The upright housing at the rear of a spring-loaded table. It carries the springs' upper bars and the carriage's tracks.
- Datum: middle of its back's lower outside edge.
- It fits between base rails 521 mm apart. The rear rail's ledge lies 6 mm below the datum and carries the tracks.
- Track strips, 40 mm wide, are welded inside the back, centred 186 mm each side. Handle bolts (3/8 in) pass into them 669 mm up.
- Bars 512 mm long lie across the inside. Seats on the side walls, 733.5 mm up, take their pull: 1,430 N in all.
- The works reach 144 mm forward of the back. Two deck arms, 209 to 214 mm from the middle, travel through the open front.
- A flat top cover lies 756.5 mm up. The 1.5 mm front cover, 511 mm wide at its top, lies on the front and bends back just under it, 1.5 mm inside radius.
- Deck load: up to 1,324 N, 424 mm in front of the back.
- 600 a year, no dies.

I fold the back, both sides and two front flanges from one sheet of 2.5 mm S235, by laser and press brake. The four bends have 2.5 mm inside radius. That gives a stiff channel with no long seams.

It is 521 mm wide, to stand between the rails, and 516 mm inside, so the 512 mm bars drop in. The depth of 158 mm leaves 14 mm between the works and the front cover. The 38 mm flanges stiffen the open edges and stay 8.5 mm clear of the arms.

As a beam it is lightly loaded: 1,324 N × 383 mm on about 61,000 mm³ is 8 MPa. Local stress at the seats and the foot matters more and needs a test.

At the top, the front 8 mm are cut 4 mm lower, which clears the front cover's bend. Two 10 mm holes in the back pass the handle's bolts.

The model, in CadQuery:

```python
"""Mast shell. Origin: middle of the back's lower outside edge."""

import cadquery as cq

MAST_T = 2.5
TOP_T = 2.5
BASE_W = 533
RAIL_T = 6
MAST_W, MAST_D, MAST_FLANGE = BASE_W - 2 * RAIL_T, 158, 38  # the side rails are set against the mast in the jig
MAST_Z = 149
TOP_Z = 908
MAST_TOP = TOP_Z - TOP_T
STEP_L, STEP_H = 8, 4  # the front flanges end lower, under the cover's lip
TRACK_W = 40
TRACK_X = 166
BOLT_HOLE = 10
HANDLE_Z = 818
HANDLE_BOLT_X = TRACK_X + TRACK_W / 2
SIDES = (-1, 1)

height = MAST_TOP - MAST_Z
tip = MAST_W / 2 - MAST_FLANGE

# folded sheet, with its thickness as the inside radius
mast = (
    cq.Workplane("XY")
    .center(0, -MAST_D / 2)
    .rect(MAST_W, MAST_D)
    .extrude(height)
    .edges("|Z")
    .fillet(2 * MAST_T)
    .faces("|Z")
    .shell(-MAST_T)
)

# opening between the front flanges
opening = (
    cq.Workplane("XY", origin=(0, -MAST_D, 0))
    .rect(2 * tip, 4 * MAST_T)
    .extrude(height)
)

step = cq.Workplane("XY", origin=(0, -MAST_D, height)).box(BASE_W, 2 * STEP_L, 2 * STEP_H)

bolt_holes = (
    cq.Workplane("XZ")
    .pushPoints([(s * HANDLE_BOLT_X, HANDLE_Z - MAST_Z) for s in SIDES])
    .circle(BOLT_HOLE / 2)
    .extrude(MAST_T)
)

result = mast.cut(opening).cut(step).cut(bolt_holes)
```
